- Carries the front of a steel guard rail off the side of a vehicle's hull.
- Datum: the hull's outer face. The rail is a 28 mm tube of mild steel running along the hull, its axis 60 mm out.
- A 1 mm shim, chosen at fitting, lies against the hull.
- The rail must come off again. The only access is from inside, through an 11 mm hole in the 10 mm wall, for an M10 × 30 screw with a 1.5 mm sealing washer under its head.
- Load: 1 kN on the rail in any direction across it.
- Outdoors, wet, painted with the rail.
- 24 a year.

Tube surface to shim is 60 - 14 - 1 = 45 mm, so this is a 45 mm length of round bar, sawn and welded to the tube. Mild steel matches the rail and takes the same paint.

At 22 mm across, the bar gives the joint a broad foot. 1 kN at the tube's axis puts 60 N m on the section at the hull, about 60 MPa with the threaded hole taken out.

The saw cut stays flat at the tube end. It touches the tube along one line and leaves up to 5.3 mm at the edges for weld, so no saddle needs milling.

At the hull end there is a blind M10 thread, 20 mm deep; the screw reaches 17.5 mm into it. I tap it after the rail is welded, through a template of the hull's holes, because welding pulls the bars out of place.

The model, in FreeCAD:

```python
"""Long standoff. z runs outward from its foot on the shim, 1 mm off the hull's outer face."""

import FreeCAD as App
import Part
from FreeCAD import Vector

PITCH = {3: 0.5, 4: 0.7, 5: 0.8, 6: 1, 8: 1.25, 10: 1.5, 12: 1.75, 20: 2.5, 30: 3.5}
BODY_HALF = 309
TUBE_D = 28
BASKET_HALF = 369
STANDOFF_D = 22
SHIM_T = 1


def blind(diameter, depth):
    return Part.makeCylinder(diameter / 2, depth)


def tapped(size, depth, pitch=None):
    """A blind thread, with the core drilled two pitches deeper."""
    pitch = pitch or PITCH[size]
    thread = blind(size, depth)
    core = blind(round(size - pitch + 0.001, 1), depth + 2 * pitch)
    return thread.fuse(core)


standoff = Part.makeCylinder(STANDOFF_D / 2, BASKET_HALF - TUBE_D / 2 - BODY_HALF - SHIM_T)
standoff = standoff.cut(tapped(10, 20)).removeSplitter()

result = standoff
Part.show(result)
```
